Design the part that hangs a suspension rocker from the frame of an indoor cart tug. There is one per side, 1,200 a year.

Positions are (outward from the centreline, ahead of the drive axle), in mm. Its underside is 140 above the floor. It spans from a web face at 145 to a side rail face at 337; both are 5 thick and can be slotted. The rail ends at 338 ahead.

From below come two pivot lugs, 8 thick, centred at (215, 120) and (297, 120), each with a tab 30 long. They push up with 1.6 kN together. A rubber buffer with an M8 stud 10 long sits at (230, 320). On top stand a load post with a 16 mm spigot at (213, 245), carrying 740 N, and an electrical box on four M4 screws, 72 x 114 about (241, 332).

A cover corner limits us to a radius of 72 about (270, 339). Keep at least 60 ahead of the axle.

Everything here either hangs from or stands on one level, so a flat plate does the whole job. It is laser-cut S235, 10 mm thick, which gives the buffer's M8 stud its full length of thread.

Two tabs on each long edge, 30 long and 4 deep, sit in slots of web and rail and fix the height before welding. The lugs have slots of their own, 8.2 x 30.2, and the post's spigot a 16.2 hole. The plate runs from 75 to 405 ahead of the axle. Its outer front corner is cut at a slant, because a square corner would stand 94 from the cover's centre where only 72 is free.

I check a 100 mm strip across the lugs as a simple beam. The moment at the inner lug is 47 N m. With the slot taken out, 70 mm of width is left, which gives 41 MPa. All holes go right through, so the same plate turned over serves the other side.

The part in OpenSCAD (millimetres):

```openscad
// Pivot bridge. Over a rocker's front half: it carries the pivot lugs, a buffer, a mounting post and the controller or the speaker.
// x runs outward from the centreline and y ahead from the drive axle; z = 0 is the middle of the plate's thickness, 145 above the floor.

$fn = 96;

WIDTH = 700;
COVER_T = 3;
RECESS_DEEP = 5;
MODULE_Y = 15;
MOUNT_X = 213;  // the load posts, about a middle that lies MODULE_Y behind the axle
MOUNT_Y = 260;
PLATE_T = 5;
HEAVY_T = 8;
BRIDGE_T = 10;
TAB_L = 30;
TAB_H = 4;
SLOT_PLAY = 0.2;
WEB_X = 145;  // outer faces
RAIL_X = WIDTH / 2 - RECESS_DEEP - COVER_T;
BAY_W = RAIL_X - PLATE_T - WEB_X;
POST_SPIGOT = 16;
BRIDGE_TABS = [110, 305];
BRIDGE_END_Y = 405;
PIVOT_BRIDGE_Y = 75;
ARM_X = 256;
PIVOT_Y = -110;
LUG_GAP = 74;
LUG_TAB_Y = -10;
CASTOR_X = 230;
CASTOR_Y = 340;
BUFFERS = [[CASTOR_X, -320], [ARM_X, 85]];  // here, in PIVOT_Y and in LUG_TAB_Y, y runs to the tail; this plate carries only the first buffer
BOX_X = 241;
FRONT_BOX_Y = 332;
FRONT_BOX_HOLES = [72, 114];
SIDES = [1, -1];
CORNER_R = 20;
eps = 0.01;

// The four corners of a hole pattern.
module grid(dx, dy) {
    for (sx = SIDES, sy = SIDES)
        translate([sx * dx / 2, sy * dy / 2])
            children();
}

module pair(dx) {
    for (s = SIDES)
        translate([s * dx / 2, 0])
            children();
}

// The plate without its tabs; only the two outer front corners are round.
module outline(start) {
    rail = WEB_X + BAY_W;
    spare = 2 * CORNER_R;
    intersection() {
        offset(r = CORNER_R) offset(delta = -CORNER_R)
            polygon([
                [WEB_X - spare, start - spare],
                [rail, start - spare],
                [rail, CASTOR_Y + 25],
                [CASTOR_X + 60, BRIDGE_END_Y],
                [WEB_X - spare, BRIDGE_END_Y]
            ]);
        translate([WEB_X, start])
            square([RAIL_X, BRIDGE_END_Y]);
    }
}

// Tabs on both edges of the bridge.
module bridge_tabs(middles) {
    for (m = middles)
        translate([WEB_X - TAB_H, m - TAB_L / 2])
            square([BAY_W + 2 * TAB_H, TAB_L]);
}

module hole(d) {
    cylinder(d = d, h = BRIDGE_T + 2 * eps, center = true);
}

// Drawn for the corner at +x, +y; it is turned over for the other side.
difference() {
    linear_extrude(height = BRIDGE_T, center = true)
        union() {
            outline(PIVOT_BRIDGE_Y);
            bridge_tabs(BRIDGE_TABS);
        }

    // mounting post
    translate([MOUNT_X, MOUNT_Y - MODULE_Y, 0])
        hole(POST_SPIGOT + SLOT_PLAY);

    // controller or speaker
    translate([BOX_X, FRONT_BOX_Y, 0])
        grid(FRONT_BOX_HOLES[0], FRONT_BOX_HOLES[1])
            hole(4);

    // buffer
    translate([BUFFERS[0][0], -BUFFERS[0][1], 0])
        hole(8);

    // pivot lugs
    translate([ARM_X, -PIVOT_Y - LUG_TAB_Y, 0])
        pair(LUG_GAP + HEAVY_T)
            cube([HEAVY_T + SLOT_PLAY, TAB_L + SLOT_PLAY, BRIDGE_T + 2 * eps], center = true);
}
```
